Under the rear of a centrifuge's housing, two lid hinge pins lie in saddles that are open downward. I need one piece that shuts them in and catches what drips through the lid's slots above the mains supply.

Positions in mm from centreline, rotor axis and bench:
- Pins 3 × 14, centred at x −18 and 12.8, y 85, height 97.5. The saddle mouths are 3.2 wide at each pin end. Springs press each pin down with about 5 N.
- Slots 6 wide at x ±15.4, y 74 to 91.
- The lid's tails, 2.3 thick at x ±15.4, swing below the pins to 18.5 radius and should be guided sideways.
- Housing bosses for 2.9 mm screws at (±34, 87), faces at height 88.
- A drain pipe of 9 bore at (−52, 85), mouth at height 69.

Yearly need: 5,000.

Catching drips and holding pins both happen below the same slots, so a single tray with uprights does both. It is injection moulded in flame-retardant ABS, because it hangs over the mains supply, and everything draws in one direction.

The tray is 101 × 33 mm with 2 mm walls and reaches past both slots. Its floor falls 1.5° toward a spout of 5 mm bore, which ends at height 65, 4 mm inside the drain pipe. The floor stays clear of the swinging tails.

Four tongues, 2.7 mm thick, rise into the saddle mouths and close them under the pin ends. A lug beside each tongue stands 0.4 mm beyond the pin's end and keeps it from sliding out. Two ribs guide the inner faces of the tails with about 0.3 mm of play. Two hollow posts meet the housing's bosses, and the screws go up inside them through 2 mm of plastic.

The part in build123d (millimetres):

```python
"""Hinge keeper. Shuts the hinge pins into their saddles, and catches what runs in at the hinge slots"""

from math import radians, tan
from build123d import *

UP = (Align.CENTER, Align.CENTER, Align.MIN)
DRAFT, RIB_DRAFT = 1.5, 0.6
RIB = 1.6
SCREW = 2.9
POST_BORE = 7.4
HINGE_Y = 85
HINGE_Z = 97.5
ARM_X = 15.4
ARM_T = 2.3
HINGE_PIN_D, HINGE_PIN_L, PIN_PLAY = 3, 14, 0.2
SADDLE_X = (-8.7, 3.5)  # from the middle of each arm
KEEPER_Z, KEEPER_T, KEEPER_SCREWS, TAIL_PLAY = 88, 2, [(-34, 87), (34, 87)], 0.3
TRAY_X, TRAY_D, TRAY_Z, TRAY_FALL = (-58, 43), 33, (73.6, 81.5), 1.5  # under both hinge slots
DRAIN_AT = (-52, HINGE_Y)
DRAIN_Z = 69
SPOUT_D = 7.4
SPOUT_BORE = 5
SPOUT_Z = 65


def slope(degrees):
    return tan(radians(degrees))


def block(x, y, w, d, z0, z1, draft=RIB_DRAFT):
    """A rib, pad or pocket that is w x d at z0 and widens toward z1."""
    grow = 2 * abs(z1 - z0) * slope(draft)
    with BuildPart() as form:
        for z, more in ((z0, 0), (z1, grow)):
            with BuildSketch(Plane((x, y, z))):
                Rectangle(w + more, d + more)
        loft(ruled=True)
    return form.part


def post(x, y, d, z0, z1, draft=RIB_DRAFT):
    """A boss or bore that is d across at z0 and widens toward z1."""
    with BuildPart() as form:
        with Locations(Plane((x, y, z0), z_dir=(0, 0, z1 - z0))):
            Cone(d / 2, d / 2 + abs(z1 - z0) * slope(draft), abs(z1 - z0), align=UP)
    return form.part


def tray_form(inset):
    """The keeper's tray as a solid body, or the room inside it; its floor falls to the spout."""
    with BuildPart() as form:
        add(block(sum(TRAY_X) / 2, HINGE_Y, TRAY_X[1] - TRAY_X[0] - 2 * inset, TRAY_D - 2 * inset, DRAIN_Z, TRAY_Z[1] + inset, DRAFT))
        fillet(form.edges().filter_by(lambda e: e.bounding_box().size.Z > 1), 2 * KEEPER_T - inset)
        split(bisect_by=Plane(Pos(*DRAIN_AT, TRAY_Z[0] + inset) * Rot(0, -TRAY_FALL, 0)))
    return form.part


def keeper_wells(wider=0):
    return [post(x, y, POST_BORE + 2 * wider, KEEPER_Z - KEEPER_T + wider, DRAIN_Z) for x, y in KEEPER_SCREWS]


seat, low = HINGE_Z - (HINGE_PIN_D + PIN_PLAY) / 2, TRAY_Z[0]
with BuildPart() as keeper:
    for middle in (sum(SADDLE_X) / 2 - ARM_X, sum(SADDLE_X) / 2 + ARM_X):
        for side in (-1, 1):  # a tongue under each end of the pin, and a lug beyond it
            add(block(middle + side * (HINGE_PIN_L / 2 + 0.4), HINGE_Y, 3.6, HINGE_PIN_D - 0.3, seat + 2.5, low))
        add(block(middle, HINGE_Y, HINGE_PIN_L + 0.8, 2 * HINGE_PIN_D, seat, seat + 3), mode=Mode.SUBTRACT)
    for side in (-1, 1):  # guide the lid's tails
        add(block(side * (ARM_X - ARM_T / 2 - TAIL_PLAY - RIB / 2 - 0.1), HINGE_Y + 1, RIB, 14, KEEPER_Z - 0.5, low))
    add([post(x, y, POST_BORE + 2 * RIB, KEEPER_Z, low) for x, y in KEEPER_SCREWS])
    split(bisect_by=Plane(Pos(*DRAIN_AT, low + KEEPER_T / 2) * Rot(0, -TRAY_FALL, 0)))
    add([tray_form(0) - tray_form(KEEPER_T), post(*DRAIN_AT, SPOUT_D, SPOUT_Z, low + KEEPER_T / 2)])
    add([*keeper_wells(), post(*DRAIN_AT, SPOUT_BORE, SPOUT_Z, KEEPER_Z)], mode=Mode.SUBTRACT)
    with Locations(*KEEPER_SCREWS):
        Hole(SCREW / 2 + 0.15)

result = keeper.part
```
